- Guides the 9.96 mm steel stem between a valve's air cylinder and its linkage: 20 mm stroke, 40,000 cycles between services.
- Datum: top face of the bellows cap. The cap has a 14 mm bore, 4 mm deep, and a 2 mm breathing hole 10.5 mm from the axis that must stay open.
- From 6 to 10 mm above the datum, the guide passes a 15 mm hole in the neck.
- Cylinder base: 14 mm bore from 10 to 19.3 mm, to be centred on the guide. Its top 3.3 mm is the room for the stem's 10 x 2.5 mm O-ring, which the guide closes from below.
- If the linkage jams in mid-stroke, its link leans 17°. That gives 890 × tan 17° = 272 N at the fork, and 272 × 85 / 49 = 472 N here.
- Up to 7 bar acts on the O-ring.
- Air on all sides, up to 80 °C at the cylinder.
- Yearly need: 400.

One turned piece guides the stem, centres the cylinder and closes the O-ring's groove, so all three share an axis. Phosphor bronze runs well against the steel stem.

The bush is 20 mm long, twice the stem's diameter. The 472 N side load then averages 472 / (10 × 20) = 2.4 MPa.

Its lower 4 mm is 14.03 mm across and is pressed into the cap's 14 mm bore. Pressing closes the bore a little, so I make it 10.02 mm and expect about 10.00 mm there. That leaves the stem 0.04 mm of play.

A 16 mm collar stops the bush on the cap. Air on the O-ring pushes it that way with π/4 × (14² − 10²) × 0.7 = 53 N. The collar ends 1.5 mm short of the breathing hole.

Above the collar the bush is 13.96 mm, which slides into the cylinder base by 6 mm. Both ends are chamfered to lead in.

The model, in build123d:

```python
"""Stem bush. Its lower end is z = 0, 4 mm below the top face of the bellows cap, and the cylinder is up."""

from build123d import *

PLAY = 0.04  # running fits, off the shaft
TIGHT = 0.03  # press fits, on a made shaft or off the hole for a bought one
EDGE = 0.4
PLATE_T = 11
BONNET_Z = 124
DECK_Z = BONNET_Z + PLATE_T
SMALL_EDGE = 0.2
AXIS_X = -12.5
STEM_LINK = 20
DRIVE = (AXIS_X, 105.5)
FORK = (AXIS_X, DRIVE[1] + STEM_LINK)
TUBE_L = 44
TUBE_SOCKET = 3.5
TUBE_Z = DECK_Z - TUBE_SOCKET
BELLOWS_L = 36
LIP_H = 1
STEM_D = 10
FORK_END = 4.5
FORK_L = 12
DISC_T = 2
STEM_Z = FORK[1] - FORK_END
DISC_Z = STEM_Z + FORK_L
BELLOWS_Z = DISC_Z + DISC_T + LIP_H
PLUG_Z = BELLOWS_Z + BELLOWS_L
PLUG_RIM = 1.5
PLUG_H = TUBE_Z + TUBE_L + PLUG_RIM - PLUG_Z
BUSH_D, BUSH_L, BUSH_COLLAR_D, BUSH_COLLAR = 14, 20, 16, 1.5
BUSH_BORE = STEM_D + 0.02  # the press fit closes it by as much


def half_section(points):
    """The face to revolve about z, from pairs of diameter and height."""
    with BuildSketch(Plane.XZ) as section:
        Polygon(*[(d / 2, z) for d, z in points], align=None)
    return section.sketch


BUSH_SEAT = PLUG_H - LIP_H
BUSH_PILOT = [(BUSH_D - 0.6, BUSH_L), (BUSH_D - PLAY, BUSH_L - 0.3), (BUSH_D - PLAY, BUSH_SEAT + BUSH_COLLAR), (BUSH_COLLAR_D, BUSH_SEAT + BUSH_COLLAR)]
BUSH_FOOT = [(BUSH_COLLAR_D, BUSH_SEAT), (BUSH_D + TIGHT, BUSH_SEAT), (BUSH_D + TIGHT, EDGE), (BUSH_D + TIGHT - 2 * SMALL_EDGE, 0)]

with BuildPart() as bush:
    revolve(half_section([(BUSH_BORE, 0), (BUSH_BORE, BUSH_L)] + BUSH_PILOT + BUSH_FOOT))

result = bush.part
```
